A carrier runs on rubber tracks at 3 km/h, with its drive shafts at 75 rpm. Design the toothed wheel that pulls the track. Mud and grit get between the two all the time, and the drive reverses.

- Track: 60 mm pitch. Its cords lie 12 mm outside the running face. Between links it has pockets 32 long, 19 wide and 17 deep. Each link has a steel core, on which the teeth push, and two guide horns inside, about 27 apart.
- Hub: pilot 50 mm in diameter, flange 90 mm, six M8 threads on a 70 mm circle.
- Peak torque 275 N m.
- Required: 120 a year, replaceable as a wearing part.

50 m/min at 75 rpm is 667 mm a turn, and 11 pitches of 60 come nearest. The cords then run at a radius of 660 / 2π = 105 mm, so the running face, and the wheel's rim, lie at 93.

The teeth are 14 high, which takes them past the cords and leaves 3 mm at the pocket's floor. They taper from 21 to 15 wide to enter and leave a 32 mm pocket, whose mouth closes round the wheel: the pitch shrinks to 60 x 93 / 105 = 53 at the running face, and the 28 mm between pockets, stiff with its core, leaves only 25. A foot of 26 would be about 1 mm too wide, with no room for grit; 21 leaves 2 mm on each flank. A thickness of 15 leaves 2 mm each side.

One tooth may take the full peak pull of 2.6 kN. At its tip that gives 2,600 x 14 / (15 x 21² / 6) = about 33 MPa, so wear decides the material and not strength. Wear plate of 450 HB is laser-cut to shape. Six 9 mm holes for the M8 screws are then drilled, and the bore is machined to centre on the pilot. Six windows between hub and rim take out about 0.9 kg.

The model, in build123d:

```python
"""Sprocket. Eleven teeth that run between the guide horns and push on the track's cores."""

import math
from build123d import *

CLEAR = {3: 3.4, 5: 5.5, 6: 6.6, 8: 9}  # clearance holes, ISO 273
TRACK_PITCH = 60
CORD_DEPTH = 12
TEETH, SPROCKET_T, TOOTH_H, TOOTH_BASE, TOOTH_TIP, SPROCKET_WINDOW = 11, 15, 14, 21, 15, (32, 132, 16)  # the teeth reach past the cords; round the wheel the pocket's mouth closes to 25
SPROCKET_R = round(TEETH * TRACK_PITCH / (2 * math.pi)) - CORD_DEPTH
HUB_D = 50
HUB_CIRCLE = 70
HUB_BOLTS = 6

root, tip = math.sqrt(SPROCKET_R ** 2 - (TOOTH_BASE / 2) ** 2), SPROCKET_R + TOOTH_H
with BuildPart() as sprocket:
    with BuildSketch() as outline:
        Circle(SPROCKET_R)
        with PolarLocations(0, TEETH):
            Polygon((0, 0), (root, -TOOTH_BASE / 2), (tip, -TOOTH_TIP / 2), (tip, TOOTH_TIP / 2), (root, TOOTH_BASE / 2), align=None)
        fillet(outline.vertices(), 4)
        with PolarLocations(SPROCKET_WINDOW[1] / 2, HUB_BOLTS, 180 / HUB_BOLTS):
            SlotCenterToCenter(SPROCKET_WINDOW[2], SPROCKET_WINDOW[0], rotation=90, mode=Mode.SUBTRACT)
    extrude(amount=SPROCKET_T)
    Hole(HUB_D / 2)
    with PolarLocations(HUB_CIRCLE / 2, HUB_BOLTS):
        Hole(CLEAR[8] / 2)

result = sprocket.part
```
